Floor, tail and nose of a small tracked robot's welded steel hull. Millimetres: x forward from the rear axle, y from the middle, z from the ground.

- Side plates: inner faces 355 apart.
- Floor: top below z 60, ground clearance over 45.
- Tail: at x −85. A 12 wide foam seal lands at 45° from its top edge, z 292.
- Nose: slopes at 60°, behind the track line (744, 56) to (863, 267). It returns to the deck at x 768, z 372.
- Nose openings: three level 53 bores at (808, 222), y 0 and ±115; 16 socket at (737, 96); M3 clips at (769, 153) and (755, 128), y −168.
- Tail openings (y, z): 16 at (−158, 138); 10 at (−20, 256); 22 at (75, 262); 20 at (−138, 207) with M4 screws 22 above and below.
- Floor (x, y): pump, M8 at (100, ±25); 16 drain at (280, 0).

It carries 27 kg of batteries and pump, outdoors. 25 a year.

One sheet can form floor, tail and nose, which leaves seams only along the two side plates. I use 2 mm mild steel, since it is welded to steel sides, cut by laser and bent five times. All bends turn the same way, with a 2 mm inside radius.

The floor's underside lies at z 52, so its top is at 54, under the limit of 60. A 33 mm chamfer joins floor and tail. At the tail's top edge a 14 mm lip turns in at 45° and gives the 12 mm foam its full width. The nose rises from x 712 to x 850, about 26 mm behind the track line, then turns back to the deck.

A level 53 mm bore meets a 60° slope in an oval 53 / sin 60.4° = 61 mm long, so the three windows are 61 × 53 mm slots. Every other opening is a plain round hole, cut in the flat blank.

The part in CadQuery (millimetres):

```python
"""Hull belly."""

import math
import cadquery as cq

HULL_HALF = 180
SIDE_T = 2.5
INSIDE_HALF = HULL_HALF - SIDE_T
BELLY_T, BELLY_R = 2, 2
TAIL_X, FLOOR_Z = -85, 52
TAIL_CHAMFER, TAIL_LIP = 33, 14
CHIN_X, NOSE_TIP, BROW_X = 712, (850, 295), 768
DECK_Z = 372
HOOD_X = -15
HOOD_SLOPE = 45
HOOD_T = 3
HOOD_GAP = 4
HOOD_BED = DECK_Z - HOOD_X - (HOOD_T + HOOD_GAP) * math.sqrt(2)  # z - x along the outside of the tail's lip, where the hood's foam seal lies
TAIL_TOP = TAIL_X + HOOD_BED
CONTROL_HOLE = 22.3  # IEC 60947-5-1 panel hole
WINDOW_UP = 195
WINDOW_Y = 115
FIRING_UP = 50
WINDOW_TUBE = 57
WINDOW_WALL = 2
WINDOW_BORE = WINDOW_TUBE - 2 * WINDOW_WALL
NOSE_CLIP_UP, NOSE_CLIP_Y = (116, 88), -168
DRAIN_X, DRAIN_HOLE = 280, 16
CHARGE_AT = (-138, 207)
CHARGE_SCREWS = 44
TAIL_CAMERA_AT, TETHER_AT = (-20, 256), (-158, 138)
SAFETY_KEY_AT = (75, 262)
PACK_X, PACK_SCREWS = 100, 50
CLEAR = {3: 3.4, 4: 4.5, 5: 5.5, 6: 6.6, 8: 9, 10: 11}


def polar(r, angle, about=(0, 0)):
    return (about[0] + r * math.cos(math.radians(angle)), about[1] + r * math.sin(math.radians(angle)))


def inside_line(points, t):
    """The inside of a sheet whose outside runs through the points and turns left at each bend."""
    left = []
    for (ax, ay), (bx, by) in zip(points, points[1:]):
        length = math.hypot(bx - ax, by - ay)
        left.append(((ay - by) / length, (bx - ax) / length))
    inner = []
    for (x, y), m, n in zip(points, left[:1] + left, left + left[-1:]):
        k = t / (1 + m[0] * n[0] + m[1] * n[1])
        inner.append((x + (m[0] + n[0]) * k, y + (m[1] + n[1]) * k))
    return inner


def at_bends(line):
    """Picks the edges across the sheet at the bends of a line (x, z)."""
    bends = [cq.Vector(x, 0, z) for x, z in line[1:-1]]
    return lambda edge: any((edge.Center() - bend).Length < 0.01 for bend in bends)


BELLY_LINE = [polar(TAIL_LIP, HOOD_SLOPE, (TAIL_X, TAIL_TOP)), (TAIL_X, TAIL_TOP), (TAIL_X, FLOOR_Z + TAIL_CHAMFER), (TAIL_X + TAIL_CHAMFER, FLOOR_Z), (CHIN_X, FLOOR_Z), NOSE_TIP, (BROW_X, DECK_Z)]
BELLY_INSIDE = inside_line(BELLY_LINE, BELLY_T)
NOSE_SLOPE = math.degrees(math.atan2(NOSE_TIP[1] - FLOOR_Z, NOSE_TIP[0] - CHIN_X))

# Outside of the nose: x runs down the slope from the chin, y across the hull
slope_x, slope_z = polar(1, NOSE_SLOPE)
nose = cq.Workplane(cq.Plane((CHIN_X, 0, FLOOR_Z), (-slope_x, 0, -slope_z), (slope_z, 0, -slope_x)))
# Inside faces of the tail (y, z) and the floor (x, y)
tail = cq.Workplane("YZ", origin=(TAIL_X + BELLY_T, 0, 0))
floor = cq.Workplane("XY", origin=(0, 0, FLOOR_Z + BELLY_T))

# Bent sheet
belly = (
    cq.Workplane("XZ")
    .polyline(BELLY_LINE + BELLY_INSIDE[::-1])
    .close()
    .extrude(INSIDE_HALF, both=True)
)
belly = belly.edges("|Y").filter(at_bends(BELLY_LINE)).fillet(BELLY_R + BELLY_T)
belly = belly.edges("|Y").filter(at_bends(BELLY_INSIDE)).fillet(BELLY_R)

# Nose: windows, firing hole and clips
belly = (
    belly.copyWorkplane(nose)
    .pushPoints([(-WINDOW_UP, y) for y in (-WINDOW_Y, 0, WINDOW_Y)])
    .slot2D(round(WINDOW_BORE / math.sin(math.radians(NOSE_SLOPE))), WINDOW_BORE)
    .cutBlind(-BELLY_T)
)
belly = belly.copyWorkplane(nose).pushPoints([(-FIRING_UP, 0)]).hole(16.3, BELLY_T)
belly = (
    belly.copyWorkplane(nose)
    .pushPoints([(-rise, NOSE_CLIP_Y) for rise in NOSE_CLIP_UP])
    .hole(CLEAR[3], BELLY_T)
)

# Tail: tether, camera, safety key and charge socket
belly = belly.copyWorkplane(tail).pushPoints([TETHER_AT]).hole(16.3, BELLY_T)
belly = belly.copyWorkplane(tail).pushPoints([TAIL_CAMERA_AT]).hole(10.3, BELLY_T)
belly = belly.copyWorkplane(tail).pushPoints([SAFETY_KEY_AT]).hole(CONTROL_HOLE, BELLY_T)
belly = belly.copyWorkplane(tail).pushPoints([CHARGE_AT]).hole(20, BELLY_T)
belly = (
    belly.copyWorkplane(tail)
    .pushPoints([(CHARGE_AT[0], CHARGE_AT[1] + side * CHARGE_SCREWS / 2) for side in (-1, 1)])
    .hole(CLEAR[4], BELLY_T)
)

# Floor: pack screws and drain
belly = (
    belly.copyWorkplane(floor)
    .pushPoints([(PACK_X, side * PACK_SCREWS / 2) for side in (-1, 1)])
    .hole(CLEAR[8], BELLY_T)
)
belly = belly.copyWorkplane(floor).pushPoints([(DRAIN_X, 0)]).hole(DRAIN_HOLE, BELLY_T)

result = belly
```
